A child fixes each drive wheel of this toy to its shaft with one push-in piece, which you are designing. Datum: the shaft's end face, against which the wheel lies.

The wheel is 7 mm thick. Its hole has a 5.4 mm core and four keyways, 2.4 mm wide, out to 7.9 mm. The shaft's socket is 10.4 mm deep and has at its mouth a 5.5 mm core with four keyways, 2.5 mm wide, out to 7.1 mm; from there it narrows by 0.5° a side. Each keyway opens into a window from 6.9 to 10 mm deep. The piece must carry 0.07 N m, latch in any of the four positions and come out again by hand.

Outside the wheel there are 7 mm to the next turning disc. Other pins stand 14 mm from the axis, with heads 12 mm across flats. 200,000 a year.

The keyways ask for a splined pin: a 5.2 mm core with four splines, 2.2 mm wide, out to 6.8 mm. It runs 7 mm through the wheel and 10 mm into the shaft.

To latch, the end must give. A slit 2.3 mm wide runs 9 mm up from the tip. It takes two of the splines with it and leaves two prongs, each with a spline and a barb. The barbs measure 7.7 mm across, so that they pass the wheel freely, squeeze 0.3 mm each at the shaft's mouth and nearly 0.4 mm just before the windows, and spring out into these at 7.2 mm.

The barbs are rounded about the axis, to a radius of 3.85 mm at the crest. With flat tops 2.2 mm wide they would measure 8.0 mm over the corners, rub in the wheel's 7.9 mm and squeeze up to 0.54 mm each in the shaft. On a prong 6.7 mm long, whose outer face lies 1.33 mm from its neutral axis, that would be a strain of 3 × 1.33 × 0.54 / 6.7² = 4.8%. Acetal takes about 6% once, but only about 3.6% again and again. The round barbs squeeze 0.38 mm at most, and the strain is 3 × 1.33 × 0.38 / 6.7² = 3.4%.

In the shaft two splines carry the torque: 0.07 N m at 3 mm radius is about 12 N each, or about 3 MPa on the flanks short of the windows. Acetal takes that and the repeated flexing, and it is injection moulded, parted along the axis.

The head is 6.75 mm high, which leaves 0.25 mm to the disc. Two flanges with a neck between give fingernails a hold, and a stepped bore keeps the walls even.

The model, in CadQuery:

```python
"""Axle pin. Keys a wheel to the output shaft.

The head stands on the wheel's outer face at z = 0; the shaft's end face is at z = -7, and the tip at z = -17.
"""

import math
import cadquery as cq

PITCH = 14
THICK = PITCH / 2
GAP = 0.25  # between the head and the next disc
DRAFT = 1
PEG_D = 6.8
HEX_AF = 12
NECK_AF = 8.4
FLANGE = 1.7
PIN_BORE, PIN_FLOOR = 4.6, 1.2
AXLE_CORE, AXLE_BORE = 5.2, 2.4
SPLINE_W = 2.2
AXLE_IN = 10  # length in the output shaft
BARB_AT = 7.2
BARB_H = 0.45


def splined(play, deeper=0):
    """The section of the kit's axle, or with play that of its socket; deeper keyways let the axle's barbs through."""
    return (
        cq.Sketch()
        .rect(PITCH, SPLINE_W + play)
        .rect(SPLINE_W + play, PITCH)
        .circle((PEG_D + play) / 2 + deeper, mode="i")
        .circle((AXLE_CORE + play) / 2)
        .clean()
    )


def spool(height):
    """The grip of every pin, from z = 0 up: two hexagon flanges and a neck for the fingernails."""
    flange = (
        cq.Workplane("XY")
        .polygon(6, HEX_AF / math.cos(math.pi / 6))
        .extrude(FLANGE)
        .faces("|Z")
        .edges()
        .chamfer(0.25)
    )
    return (
        cq.Workplane("XY")
        .polygon(6, NECK_AF / math.cos(math.pi / 6))
        .extrude(height)
        .union(flange)
        .union(flange.translate((0, 0, height - FLANGE)))
    )


def pin_bore(top, depth):
    """The cored bore in a pin's head, with its lead-in."""
    r = PIN_BORE / 2
    return turned([(r - 0.01 * depth, top - depth), (r, top - 0.3), (r + 0.3, top)])


def turned(profile):
    """A body of revolution about z from (r, z) corners that start and end next to the axis."""
    return (
        cq.Workplane("XZ")
        .polyline([(0, profile[0][1]), *profile, (0, profile[-1][1])])
        .close()
        .revolve(360, (0, 0, 0), (0, 1, 0))
    )


tip, barb, r = -THICK - AXLE_IN, -THICK - BARB_AT, PEG_D / 2

shaft = cq.Workplane("XY").placeSketch(splined(0)).extrude(tip)
slot = (
    cq.Workplane("XZ")
    .center(0, tip)
    .slot2D(2 * (AXLE_IN - 1), SPLINE_W + 0.1, 90)
    .extrude(PEG_D, both=True, taper=-DRAFT)
)

result = (
    turned([(r - 0.4, tip + 0.6), (r + BARB_H, barb - 0.6), (r + BARB_H, barb - 0.5), (r, barb)])
    .intersect(cq.Workplane("XY").box(PITCH, SPLINE_W, -2 * tip))  # leaves two barbs, round about the axis
    .union(shaft)
    .intersect(turned([(r - 1, tip), (r - 1 - 2 * tip, -tip)]))
    .cut(slot)
    .union(spool(THICK - GAP))
    .cut(pin_bore(THICK - GAP, THICK - GAP - PIN_FLOOR))
    .cut(turned([(AXLE_BORE / 2 - 0.1, PIN_FLOOR - THICK), (AXLE_BORE / 2, PIN_FLOOR)]))
)
```
